- Carries the traverse drive of a portable roughness tester: a 28 mm long slide that needs 18 mm of travel between hard stops at x -40 and 6.
- Datum: case centre on the work; x rearward, y across, z up.
- Parallel axes along x at z 22: 4 mm guide shafts at y 0 and 13; feed screw at y -13 in flanged bearings, 7 mm outside, 3 wide.
- A holder hangs from the slide down through this part, sweeping x -29 to 4.7, 11.3 wide.
- Below, an oily bay needs a lid: x -52.3 to 27.3, y -12.8 to 19.8 (only to 12.8 ahead of x -12.8), wall top z 12.8. A shutter, 16.4 wide, moves with the slide at z 12.3 to 12.6 and covers the lid's opening round the holder.
- The pickup lead leaves the bay at (-12, 16.3), under this part, and is tied to it at (-17, 14.8), outside the bay.
- Posts, top z 13: (-51.5, -12), (-51.5, 12), (24, 16.5).
- Motor bracket on z 16, M2 at (22.5, -6) and (22.5, 0). End switches on z 29, M2 at y 3.25 and 9.75.
- Room: x -55.5 to 28.5, y -20.4 to 22.5.
- Screw thrust 3 N; about 70 N in a stall (estimate).
- 3,000 yearly.

Two walls have to hold three parallel axes, and a plate has to join them and cover the bay. Milled from an 82.5 x 41.5 x 16 mm block, over 70% would become chips. An aluminium extrusion already has the 3 mm plate and both 5 mm walls, so it is sawn into 41.5 mm lengths and only slotted, drilled, countersunk, tapped and reamed.

The walls' inner faces are 46 mm apart: 28 mm of slide plus 18 mm of travel. They are the hard stops. Both walls are reamed in one jig, so the shafts come out parallel. The 6.99 mm bearing seats open to the outer faces, where the flanges take the screw's thrust in either direction. Each seat has a 7.3 mm countersunk mouth to start the bearing.

M2 threads from the top of the walls reach the shaft bores and lock the shafts; others hold the end switches.

The plate overlaps the bay's wall on every side. Its one large opening, 35.9 x 14 mm, clears the hanging holder by at least 0.8 mm. Beside it is a small hole, 3.2 mm across, for the cable tie that holds the pickup lead; it lies outside the bay's wall.

CAD program (CadQuery, mm):

```python
"""Drive frame."""

import cadquery as cq

BAY_X0 = -51.5
BAY_Y = 12
MICRO_PITCH = 6.5  # between the mounting holes
STROKE, OVERTRAVEL, PARKED = 17.5, 0.25, 1
AXIS_Z, SHAFT_D, SUB_Y, SCREW_Y = 22, 4, 13, -13
BLOCK_X = -9
BLOCK_L = 28
TRAVEL = STROKE + 2 * OVERTRAVEL
REAR_X = BLOCK_X + BLOCK_L / 2 + PARKED
FRONT_X = REAR_X - BLOCK_L - TRAVEL
FRAME_X0, FRAME_X1, FRAME_NEAR, FRAME_W, FRAME_Z, FRAME_T, END_T, END_TOP = -55, 27.5, -20, 41.5, 13, 3, 5, 29
PLATE_TOP, END_XS = FRAME_Z + FRAME_T, (FRONT_X - END_T / 2, REAR_X + END_T / 2)
SLOT_X0, SLOT_X1, SLOT_W, SLOT_R = -30, 5.9, 14, 2.5
FRAME_SCREWS, FRAME_HOLE_D = [(BAY_X0, -BAY_Y), (BAY_X0, BAY_Y), (24, 16.5)], 3.2
TIE_X, TIE_Y = -17, 14.8  # hole for the pickup lead's cable tie
BEARING_D = 7
BEARING_SEAT_D = BEARING_D - 0.01
SEAT_MOUTH_D = 7.3
BRACKET_SCREWS = [(22.5, -6), (22.5, 0)]
SWITCH_Y = 6.5
SWITCH_SCREWS = [(x, SWITCH_Y + side * MICRO_PITCH / 2) for x in END_XS for side in (-1, 1)]
SHAFT_SCREWS = [(x, y) for x in END_XS for y in (0, SUB_Y)]


def frame_section():
    """The extrusion, as (x, z) corners: a plate with two end walls."""
    walls = [p for x in END_XS[::-1] for p in ((x + END_T / 2, PLATE_TOP), (x + END_T / 2, END_TOP), (x - END_T / 2, END_TOP), (x - END_T / 2, PLATE_TOP))]
    return [(FRAME_X0, FRAME_Z), (FRAME_X1, FRAME_Z), (FRAME_X1, PLATE_TOP), *walls, (FRAME_X0, PLATE_TOP)]


slot = (
    cq.Workplane("XY", origin=((SLOT_X0 + SLOT_X1) / 2, 0, FRAME_Z))
    .box(SLOT_X1 - SLOT_X0, SLOT_W, FRAME_T, centered=(True, True, False))
    .edges("|Z")
    .fillet(SLOT_R)
)

frame = (
    cq.Workplane("XZ", origin=(0, FRAME_NEAR, 0))
    .polyline(frame_section())
    .close()
    .extrude(-FRAME_W)
    .cut(slot)
    .copyWorkplane(cq.Workplane("XY", origin=(0, 0, PLATE_TOP)))
    .pushPoints([*FRAME_SCREWS, (TIE_X, TIE_Y)])
    .hole(FRAME_HOLE_D, FRAME_T)
    .copyWorkplane(cq.Workplane("XY", origin=(0, 0, PLATE_TOP)))
    .pushPoints(BRACKET_SCREWS)
    .hole(2, FRAME_T)
    .copyWorkplane(cq.Workplane("YZ", origin=(FRAME_X1, 0, AXIS_Z)))
    .pushPoints([(0, 0), (SUB_Y, 0)])
    .hole(SHAFT_D)
)

for plane, x in (("ZY", FRONT_X - END_T), ("YZ", REAR_X + END_T)):
    frame = (
        frame.copyWorkplane(cq.Workplane(plane, origin=(x, SCREW_Y, AXIS_Z)))
        .pushPoints([(0, 0)])
        .cskHole(BEARING_SEAT_D, SEAT_MOUTH_D, 90, END_T)
    )

for places, depth in ((SHAFT_SCREWS, END_TOP - AXIS_Z), (SWITCH_SCREWS, 5)):  # M2
    frame = (
        frame.copyWorkplane(cq.Workplane("XY", origin=(0, 0, END_TOP)))
        .pushPoints(places)
        .hole(2, depth)
    )

result = frame
```
